We need the shell of the lid on a bench-top slide stainer. It keeps solvent vapour in while users watch the racks. Datum: x from the machine's middle, y back from its front face, z up from the bench.

- Front edge: lands on a flat sill at z 308, y 2 to 18.
- Rear: three hinges at x 0 and ±400, pin at y 565.5, z 586. Their leaves lie on the roof at z 582, each with two M4 screws 32 apart at y 544.5, into a steel rail underneath (y 500 to 556). A wall starts at y 566.
- Ends: flat side pieces close them from inside.
- Handle: two M4 screws, 96 apart, at z 354.
- Inside: a travelling tower, 522 high with a 20 mm top radius, comes forward to y 40.
- Outside: baths lifted from open drawers pass at y -14. Width up to 1044.

It opens 70 degrees, with up to 25 N at the handle. Room 10 to 40 °C; wiped with soapy water. 200 a year.

Users must see through the shell and lift it, so it is 5 mm transparent blue acrylic. At 1040 mm wide and 767 mm developed length it weighs 4.7 kg; glass would weigh twice that. It has one curve only, so all eight holes are cut in the flat sheet, which is then bent hot over a simple former.

The front leans out 3 degrees to a nose at y -5, 9 mm behind the lifted baths. The outer bend radius is 170 mm. From the bend's centre, the tower's corner reaches √(105² + 90²) + 20 = 158 mm, against 165 mm to the inner face, which leaves 7 mm. A 200 mm radius would strike the tower.

A 25 N pull, 528 mm ahead of the rail, gives 25 x 528 / (1040 x 5² / 6) = 3 MPa.

The hinge holes are 6 mm for M4 screws. Acrylic grows more than the steel rail: 416 mm x 0.000058 x 20 K = 0.5 mm at the outermost hole, within the 1 mm of play.

The model, in OpenSCAD:

```openscad
// Hood.

$fn = 96;
eps = 1;

SIDES = [-1, 1];
TOP = 582;
SILL_TOP = 308;
WALL_Y = 566;
HOOD_T = 5;
HOOD_X = 520;
HOOD_R = 170;
HOOD_LEAN = 3;
HOOD_NOSE = -5;
HOOD_END = WALL_Y - 1;

// points and directions of the profile are [y, z]
HOOD_CENTRE = [HOOD_NOSE + HOOD_R, TOP - HOOD_R];
LEAN = [-sin(HOOD_LEAN), cos(HOOD_LEAN)];  // up the hood's front
OUT = [-cos(HOOD_LEAN), -sin(HOOD_LEAN)];
KNEE = HOOD_CENTRE + OUT * HOOD_R;  // where the straight front meets the curve
HOOD_FRONT = (KNEE[1] - SILL_TOP) / LEAN[1];
HANDLE_AT = KNEE - LEAN * 49;
HANDLE_L = 96;
HINGE_Y = WALL_Y - 0.5;
HINGE_X = [-400, 0, 400];

SCREW_D = 4;
CLEARANCE = 4.5;
ARC_STEPS = 93;

// The hood's profile, depth under its outer face.
function hood_line(depth) = concat(
    [KNEE - OUT * depth - LEAN * HOOD_FRONT],
    [for (i = [0 : ARC_STEPS])
        let (a = 180 + HOOD_LEAN - i * (90 + HOOD_LEAN) / ARC_STEPS)
        HOOD_CENTRE + (HOOD_R - depth) * [cos(a), sin(a)]],
    [[HOOD_END, TOP - depth]]
);

function reversed(points) = [for (i = [len(points) - 1 : -1 : 0]) points[i]];

module sheet() {
    rotate([90, 0, 90])
        linear_extrude(2 * HOOD_X, center = true)
            polygon(concat(hood_line(0), reversed(hood_line(HOOD_T))));
}

module handle_holes() {
    for (s = SIDES)
        translate([s * HANDLE_L / 2, HANDLE_AT[0], HANDLE_AT[1]])
            rotate([HOOD_LEAN - 90, 0, 0])
                translate([0, 0, -eps])
                    cylinder(d = CLEARANCE, h = HOOD_T + 2 * eps);
}

module hinge_holes() {
    for (x = HINGE_X, s = SIDES)
        translate([x + s * 16, HINGE_Y - 21, TOP - HOOD_T - eps])
            cylinder(d = SCREW_D + 2, h = HOOD_T + 2 * eps);  // room for the acrylic to grow with heat
}

difference() {
    sheet();
    handle_holes();
    hinge_holes();
}
```
